Coolant must not enter between a motor's cast rear bracket and its cover. This part seals that joint.

- Both faces: regular octagon, 173 mm across flats, corners rounded 2 mm on the bracket and 2.5 mm on the cover
- The bracket's rim is 5 mm wide along the flats; at each corner a post 15 mm wide reaches in to 78 mm from the axis
- Four M5 screws on a 172 mm circle, at every second corner, draw the joint together
- Round each screw a steel stop, 8 mm outside and 1 mm high, fixes the final gap at 1 mm
- The stops must stay in place while the cover is fitted
- IP65, coolant spray, warm motor body
- The cover is removed for service
- 20,000 a year

With only four screws round a 173 mm octagon, the seal has to close under light pressure between them. Solid rubber would push the cover up in the middle of each span. I use closed-cell nitrile foam, which resists coolant and yields easily.

The sheet is 1.5 mm thick. The stops close it to 1 mm, a squeeze of one third, however hard the screws are tightened.

The outline follows the rim and its corner posts, so the foam is supported everywhere. The holes that take the stops are 7.5 mm across. At 8 mm, the stops' own size, the foam wouldn't grip them and a stop could drop out while the cover is fitted. Half a millimetre less makes the foam stretch round each stop and hold it captive. About 3.3 mm of foam remains between each hole and the outer edge.

A steel-rule die cuts outline and holes in one stroke.

CAD program (OpenSCAD, mm):

```openscad
// Cover gasket.

$fn = 96;

BODY = 173;  // across flats at the joint
BODY_CORNER_R = 2;
WALL = 5;
POST_W = 15;  // a post in each corner; every second one takes a cover screw
POST_INNER_D = 156;
CORNER_PCD = 172;
TIE_ANGLE = 22.5;
COVER_ANGLE = 67.5;
FOAM_T = 1.5;  // closed-cell rubber under the cover, squeezed by a third, down to hard stops
FOAM_GAP = 1;
COVER_SPACER = [5.3, 8, FOAM_GAP];  // the cover's stops: bore, outside, height
SPACER_GRIP = 0.5;  // each hole is so much smaller than its stop, which the stretched foam holds captive
ROOM_CORNER_R = 2.4;

// Places its children on a hole circle.
module circle_of(pcd, count, start = 0) {
    for (k = [0 : count - 1])
        rotate(start + 360 * k / count)
            translate([pcd / 2, 0])
                children();
}

module sharp_octagon(flats) {
    rotate(22.5)
        circle(d = flats / cos(22.5), $fn = 8);
}

module octagon(flats, radius = BODY_CORNER_R) {
    offset(r = radius)
        offset(delta = -radius)
            sharp_octagon(flats);
}

// Rounds the outer corners, then the inner ones.
module round_corners(radius) {
    offset(r = -radius)
        offset(delta = radius)
            offset(r = radius)
                offset(delta = -radius)
                    children();
}

// The inside of a bracket: an even wall, with a post in each corner.
module room_outline() {
    round_corners(ROOM_CORNER_R) {
        difference() {
            sharp_octagon(BODY - 2 * WALL);
            circle_of(CORNER_PCD, 8, TIE_ANGLE)
                square([2 * POST_W, POST_W], center = true);
        }
        circle(d = POST_INNER_D, $fn = 360);
    }
}

module gasket() {
    linear_extrude(height = FOAM_T)
        difference() {
            octagon(BODY);
            room_outline();
            circle_of(CORNER_PCD, 4, COVER_ANGLE)
                circle(d = COVER_SPACER[1] - SPACER_GRIP);
        }
}

gasket();
```
